This housing holds a robot's shoulder drive and carries the upper arm's tube. Datum is where the joint's axis meets the tube's. Along the joint's axis, the 60 mm gear seats at +3.5 mm and leaves toward plus; a flanged bearing, 16 x 5 mm, lies behind that seat; the 50 mm stator's stack runs from -6.5 to -14.5 mm; a 59 mm rear plate seats at -21.5 mm, with brake and board behind. Six M3 x 30 screws on a 54 mm circle hold the gear, and three M2.5 x 8 on 54.5 mm the rear plate; a 70 mm cap closes the end at -36 mm, with three M2 x 8 on 65.5 mm. The neighbouring link leaves a 71.2 mm round space that ends at +26.5 mm. The tube's 37.7 mm end starts 32.5 mm from the datum. Four wires, together 2.6 mm thick, pass from the board into the tube. The joint peaks at 19 N m, and the tube may be twisted as hard. Forty a year.

Gear, bearing and motor must run true to each other, so the link itself is their housing, milled from 6061 billet. The bearing's seat opens toward the gear and is bored together with the gear's.

The barrel is 70 mm across, which leaves 5 mm of wall around gear and rear plate and 10 mm around the stator. In that thicker wall a 4 mm hole takes the wires past the motor to a well under the tube. The wall thins to 2.5 mm between the gear and the tube's socket, and to 2 mm outside the wires' hole. Just before the well that hole, which reaches 33 mm from the joint's axis, breaks 0.5 mm into the socket's floor at 32.5 mm; the tube's adhesive must be kept out of it there.

The tube is bonded into a 46 mm stub, 13.5 mm deep. A twist of 19 N m shears the bond by 19,000 / (2π x 18.85² x 13.5) = 0.63 MPa. Two 3 mm pins clock the tube and hold it while the bond sets. A 5 mm blend joins stub and barrel.

The part in FreeCAD (millimetres):

```python
"""Upper arm hub."""

import FreeCAD as App
import Part
from FreeCAD import Vector

PITCH = {2: 0.4, 2.5: 0.45, 3: 0.5}
LEAD_IN, GLUE_GAP, BOND = 0.4, 0.05, 0.02  # BOND: the play of a small bearing's ring in retaining compound
LINK_PIN = (3, 6)
PIN_TIGHT = -0.02
ROTOR_BEARING = (8, 16, 5, 10.6)
HUB_D, HUB_SPAN, HUB_STUB = 70, (-36, 23.5), 46  # the housing is a barrel, its span along the axis, and a stub's length
STUB_D = 46
BLEND = 5
TUBE_END, LINK_PIN_AT, LINK_PIN_ANGLES = 37.7, 6, (60, 120)  # a tube's ends are turned to size; two pins, so far from a stub's end, clock and hold it
TUBE_SEAT = TUBE_END + GLUE_GAP
REAR_PLATE = (3, 2)
BEARING_FLANGE = (18, 1.1)
BUS_WAY = 4
X = Vector(1, 0, 0)
Y = Vector(0, 1, 0)
Z = Vector(0, 0, 1)
FAR = 200


def core(m):
    return round(m - PITCH[m], 2)


def pos(x, y, z):
    return App.Placement(Vector(x, y, z), App.Rotation())


def rot(axis, angle):
    return App.Placement(Vector(0, 0, 0), App.Rotation(axis, angle))


def facing(way, point):
    return App.Placement(Vector(*point), App.Rotation(Z, way))


def circle_of(count, d, z=0, start=0):
    return [rot(Z, start + 360 * k / count) * pos(d / 2, 0, z) for k in range(count)]


def turned(*points):
    """Revolves an outline of (diameter, z) points about z."""
    corners = [Vector(d / 2, 0, z) for d, z in points]
    face = Part.Face(Part.makePolygon(corners + corners[:1]))
    return face.revolve(Vector(0, 0, 0), Z, 360)


def drill(body, places, d, depth):
    """Holes from each place down along its -z."""
    for place in places:
        hole = Part.makeCylinder(d / 2, depth, Vector(0, 0, -depth))
        body = body.cut(hole.transformed(place.toMatrix()))
    return body


def seat(body, place, d, depth):
    """A fitted bore with its lead-in."""
    bore = turned((0, 0), (d + 2 * LEAD_IN, 0), (d, -LEAD_IN), (d, -depth), (0, -depth))
    return body.cut(bore.transformed(place.toMatrix()))


def tap(body, places, m, length):
    """Threaded holes for screws; each place is where a head bears, with +z toward the head."""
    depth = length + 1.6 * PITCH[m]
    body = drill(body, places, m, depth)
    return drill(body, places, core(m), depth + 2 * PITCH[m])


# The large joint. Its frame has z = 0 on the output face and the motor below; the lengths here are depths.
RING_D, RING_CIRCLE = 60, 54  # circular spline: outside, bolt circle
MOTOR_D, MOTOR_STACK, END_WINDING = 50, 8, 4  # stator: outside, stack, end winding
BEARING_AT = 7
GEAR_SEAT = BEARING_AT + 8 + 15
FLOOR = GEAR_SEAT + 5
STACK_AT = GEAR_SEAT + 6 + END_WINDING
PLATE_AT = STACK_AT + MOTOR_STACK + END_WINDING + 1
PLATE_SEAT = PLATE_AT + REAR_PLATE[1]
BRAKE_AT = PLATE_SEAT + REAR_PLATE[0]
PLATE_CIRCLE = MOTOR_D + 4.5
REAR_BORE = MOTOR_D + 10
RETAINER_T = BEARING_AT - 3 - 1.5
CASE_SCREWS = circle_of(6, RING_CIRCLE, RETAINER_T - BEARING_AT)
PLATE_SCREWS = [place * rot(X, 180) for place in circle_of(3, PLATE_CIRCLE, -BRAKE_AT, start=30)]

FLAT_AXIS = rot(Y, 90) * rot(Z, 90)  # lays a joint's z along x, with its y along the link
J2_OUT = HUB_SPAN[1] + 10
HUB_SOCKET = RING_D / 2 + 2.5

# the outer ends of the two pins through the stub, on its +y side
HUB_PINS = [rot(Z, angle) * facing(X, (STUB_D / 2 - 0.1, 0, HUB_STUB - LINK_PIN_AT)) for angle in LINK_PIN_ANGLES]


def joint_bores(mouth, end):
    """The seats of gear, bearing, stator and rear plate, between the depths at which a housing starts and ends."""
    stator, bearing = MOTOR_D + GLUE_GAP, ROTOR_BEARING[1] + BOND
    recess, under = BEARING_FLANGE[0] + 0.4, -GEAR_SEAT - BEARING_FLANGE[1]  # the bearing's seat opens toward the gear, and is bored with the gear's
    return turned(
        (0, -mouth), (RING_D + 2 * LEAD_IN, -mouth), (RING_D, -mouth - LEAD_IN), (RING_D, -GEAR_SEAT),
        (recess, -GEAR_SEAT), (recess, under),
        (bearing + 2 * LEAD_IN, under), (bearing, under - LEAD_IN), (bearing, -FLOOR),
        (MOTOR_D - 2, -FLOOR), (MOTOR_D - 2, -STACK_AT),
        (stator, -STACK_AT), (stator, LEAD_IN - PLATE_SEAT), (stator + 2 * LEAD_IN, -PLATE_SEAT),
        (REAR_BORE, -PLATE_SEAT), (REAR_BORE, LEAD_IN - end), (REAR_BORE + 2 * LEAD_IN, -end), (0, -end))


def tee(d, span, stub_d, stub_length):
    """A barrel along x with a stub along z, blended into it."""
    barrel = Part.makeCylinder(d / 2, FAR, Vector(0, 0, -FAR / 2)).rotated(Vector(0, 0, 0), Y, 90)
    stub = Part.makeCylinder(stub_d / 2, stub_length).rotated(Vector(0, 0, 0), Z, 45)
    body = barrel.fuse(stub)
    # the seam between barrel and stub lies wholly between the axis and the stub's end
    seam = [e for e in body.Edges if e.BoundBox.ZMin > 20 and e.BoundBox.ZMax < 40]
    body = body.makeFillet(BLEND, seam)
    return body.common(Part.makeBox(span[1] - span[0], 2 * FAR, 2 * FAR, Vector(span[0], -FAR, -FAR)))


hub = tee(HUB_D, HUB_SPAN, STUB_D, HUB_STUB)

joint = pos(J2_OUT, 0, 0) * FLAT_AXIS
hub = hub.cut(joint_bores(J2_OUT - HUB_SPAN[1], J2_OUT - HUB_SPAN[0]).transformed(joint.toMatrix()))
hub = tap(hub, [joint * place for place in CASE_SCREWS], 3, 30)
hub = tap(hub, [joint * place for place in PLATE_SCREWS], 2.5, 8)

hub = seat(hub, pos(0, 0, HUB_STUB), TUBE_SEAT, HUB_STUB - HUB_SOCKET)

# Where the bus cable runs past the stator, from the joint's axis.
bus_radius = REAR_BORE / 2 + 1
well_x = -10
hub = drill(hub, [pos(well_x, 0, HUB_SOCKET)], 7.5, HUB_SOCKET - MOTOR_D / 2 - 2.5)
hub = drill(hub, [facing(Vector(-1, 0, 0), (HUB_SPAN[0], 0, bus_radius))], BUS_WAY, well_x - HUB_SPAN[0])

# In a cap's frame: z = 0 on the housing's end, +z outward, +y along the link.
cap_frame = App.Placement(Vector(HUB_SPAN[0], 0, 0),
                          App.Rotation(Vector(0, -1, 0), Z, Vector(-1, 0, 0), "ZXY"))
cap_screws = circle_of(3, HUB_D - 4.5, 3.5, start=30)
hub = tap(hub, [cap_frame * place for place in cap_screws], 2, 8)

hub = drill(hub, [place * pos(0, 0, 1) for place in HUB_PINS], LINK_PIN[0] + PIN_TIGHT, LINK_PIN[1] + 2)

result = hub
Part.show(result)
```
